- Job: lower of two plates that hold a hoist's leg on its vertical pivot pin, at one end of the base's cross beam.
- Datum: pivot axis; x forward, y outboard.
- Pin: 15.875 mm diameter, at 0, 0.
- Beam end face: y = -47.6, from x = -93.6 to +8. A 6.35 mm end plate covers it and stands on this part.
- Side wall: 4.76 mm thick, inner face at y = +20.05. It stands on this part from x = -135 to -16.
- The leg's tail swings above this part and ends 132 mm behind the pivot.
- Top face 54.3 mm above the ground; keep at least 40 mm clear below.
- Load: the pin pulls forward with about 10 kN at rated load, 15 kN at proof load.
- Indoors, wiped with disinfectant.
- 2,400 a year.

The pin's forward pull has to reach the beam in the plane of this part, so a flat plate does the job. I choose 6.35 mm S355. At proof load the pin bears with 15,000 / (15.875 x 6.35) = 149 MPa, well below the steel's 355.

The ear has a 25 mm radius, which leaves 17 mm of steel round the 16 mm hole. Its tangent runs straight back as the outer edge, nearly flush with the side wall's outer face, so the wall stands fully on the plate. The heel ends at x = -135, where the wall's foot ends. The inner edge lies against the beam's end over almost the beam's whole depth, which gives a long weld. The inner rear corner is rounded to 15 mm.

The outline is laser-cut and the pin hole is finished in a jig. After welding the plate is powder coated, with the hole masked.

The part in CadQuery (millimetres):

```python
"""Arm floor. The origin lies on the base's centre line, 274 mm inboard of the pivot axis; z = 0 is the underside."""

from math import asin, atan2, cos, dist, radians, sin, tan
import cadquery as cq

PLATE = 6.35
PIN_HOLE = 16
LEG_W = 38.1
PIVOT_Y = 274
LEG_SPREAD = 12.5
EAR_R = 25
ARM_HEEL = -135
OVERRUN = 1  # gap between the leg's tail, swung fully inboard, and the end plate
BEAM_W = 101.6
BEAM_FRONT = 8
BEAM_BACK = BEAM_FRONT - BEAM_W
BEAM_HALF = PIVOT_Y - LEG_W / 2 / cos(radians(LEG_SPREAD)) + BEAM_BACK * tan(radians(LEG_SPREAD)) - PLATE - OVERRUN

# The front edge runs from the beam's corner tangent to the ear
way = atan2(PIVOT_Y - BEAM_HALF, -BEAM_FRONT) - asin(EAR_R / dist((BEAM_FRONT, BEAM_HALF), (0, PIVOT_Y)))
touch = (EAR_R * sin(way), PIVOT_Y - EAR_R * cos(way))

result = (
    cq.Workplane("XY")
    .moveTo(ARM_HEEL, BEAM_HALF)
    .lineTo(BEAM_FRONT, BEAM_HALF)
    .lineTo(*touch)
    .threePointArc((EAR_R, PIVOT_Y), (0, PIVOT_Y + EAR_R))
    .lineTo(ARM_HEEL, PIVOT_Y + EAR_R)
    .close()
    .moveTo(0, PIVOT_Y)
    .circle(PIN_HOLE / 2)
    .extrude(PLATE)
    .edges("|Z")
    .edges("<X")
    .edges("<Y")
    .fillet(15)
)
```
